- Shields an encoder's glass disc from dust and holds the lamp over its track.
- Heights from the encoder's mounting face; positions from the shaft axis.
- Above: a circuit board with its underside at 14 and 1.6 mm thick. It has two 1.1 mm holes at radius 23.1, at 20° and 200°, and carries the ring, which is glued to it.
- Below: a base plate with its top at 2. Posts on it leave a circle of 48.2 mm diameter.
- A sensor board, 15 mm wide and 1 thick, lies on the base and runs out under the ring toward -y.
- Disc: 33.2 mm across, from 5 to 6 high, turning at up to 4500 r/min.
- Lamp: 3 mm diameter, centred at (0, -14.5), pointing down. Its collar's lower face is at 11.2 and its tip at 7.04.
- 60,000 a year; under 100 °C.

One moulding can both close the space round the disc and aim the lamp, so no separate holder has to be lined up. Glass-filled PBT is stiff enough for the arm that reaches in over the disc.

The ring is 47.6 mm outside, which leaves 0.3 mm to the posts, with a 1.4 mm wall. It starts at 2.2 mm, 0.2 above the base, so that the board and not the base sets its height. An opening 15.8 mm wide and 1.2 high straddles the sensor board.

Two 1.05 mm pegs on top fit the board's holes and fix the lamp's position. The arm ends in a 6 mm boss with a 3.16 mm bore, 4 mm long, which keeps the lamp upright. Boss and arm begin at 7.2 mm and clear the turning disc by 1.2. All faces draw along the axis, so the mould needs no slide. The ring's inner face widens upward; below the arm, where only the lower half of the mould reaches, it would catch by 0.04 mm between 3.4 and 7.2 mm. So there it is cut back across the arm's 10 mm width, to a radius of 22.46 mm at 7.2, widening to 22.50 at 3.4.

CAD program (CadQuery, mm):

```python
"""Dust ring. It hangs on two pegs from the main board between the base's posts, straddles the detector board, and holds the emitter over the track."""

import math
import cadquery as cq

LEAD_IN = 0.5
BOARD_T = 1.6
BASE_T = 2
POST_H = 14
TRACK_R = 14.5
DETECTOR_W = 15
DETECTOR_T = 1
PEG_PLAY = 0.05
DUST_RING_D, DUST_RING_WALL, DUST_RING_AT = 47.6, 1.4, BASE_T + 0.2
RING_PEG_TURN, RING_PEG_HOLE = 20, 1.1
EMITTER_AT, EMITTER_D, HOLDER_AT, HOLDER_D = 12.2, 3, 7.2, 6
MOULD_DRAFT = 0.6


def polar(radius, degrees):
    return radius * math.cos(math.radians(degrees)), radius * math.sin(math.radians(degrees))


RING_PEGS = [polar((DUST_RING_D - DUST_RING_WALL) / 2, RING_PEG_TURN + a) for a in (0, 180)]


def section(points):
    """A closed half section of (radius, height) points, to be revolved about z."""
    return cq.Workplane("XZ").polyline(points).close()


def lean(height, degrees):
    return height * math.tan(math.radians(degrees))


def peg(hole, length):
    """A moulded peg with a lead-in, for a hole in a board."""
    r = (hole - PEG_PLAY) / 2
    return section([(0, 0), (r, 0), (r, length - 0.4), (r - 0.15, length), (0, length)]).revolve(360, (0, 0, 0), (0, 1, 0))


def arm_outline(z, width, end, radius):
    """A strip along -y at height z, from y = end out to an arc about the ring's axis."""
    x = width / 2
    y = -math.sqrt(radius**2 - x**2)
    return (
        cq.Workplane("XY", origin=(0, 0, z))
        .moveTo(-x, end)
        .lineTo(-x, y)
        .threePointArc((0, -radius), (x, y))
        .lineTo(x, end)
        .close()
    )


outer, inner, top = DUST_RING_D / 2, DUST_RING_D / 2 - DUST_RING_WALL, EMITTER_AT - 1
slope, ring_peg = lean(POST_H - BASE_T, MOULD_DRAFT), peg(RING_PEG_HOLE, BOARD_T)

ring = section(
    [(inner, DUST_RING_AT), (outer - LEAD_IN, DUST_RING_AT), (outer, DUST_RING_AT + LEAD_IN), (outer - slope, POST_H), (inner + slope, POST_H)]
).revolve(360, (0, 0, 0), (0, 1, 0))
for x, y in RING_PEGS:
    ring = ring.union(ring_peg.translate((x, y, POST_H)))

# the arm, and the emitter's holder at its end
arm = arm_outline(HOLDER_AT, HOLDER_D + 4, -TRACK_R - 1, inner + 0.5).extrude(DUST_RING_WALL, taper=1)
holder = (
    section([(0, 0), (HOLDER_D / 2, 0), (HOLDER_D / 2 - 0.1, top - HOLDER_AT), (0, top - HOLDER_AT)])
    .revolve(360, (0, 0, 0), (0, 1, 0))
    .translate((0, -TRACK_R, HOLDER_AT))
)
emitter_hole = cq.Workplane("XY", origin=(0, -TRACK_R, HOLDER_AT)).circle(EMITTER_D / 2 + 0.08).extrude(top - HOLDER_AT)
ring = ring.union(arm).union(holder).cut(emitter_hole)

# the gap over the detector board
detector_gap = (
    cq.Workplane("XY", origin=(0, -outer, DUST_RING_AT))
    .rect(DETECTOR_W + 0.8, 8)
    .extrude(DETECTOR_T + 0.2, taper=2)
)
ring = ring.cut(detector_gap)

# below the arm the inner face widens downward, to draw from the mould's lower half
drop = lean(HOLDER_AT - DUST_RING_AT, MOULD_DRAFT)
relief = arm_outline(DUST_RING_AT, HOLDER_D + 4 + 2 * drop, -inner + 2, inner + 2 * drop + 0.01).extrude(
    HOLDER_AT - DUST_RING_AT, taper=MOULD_DRAFT
)
result = ring.cut(relief)
```
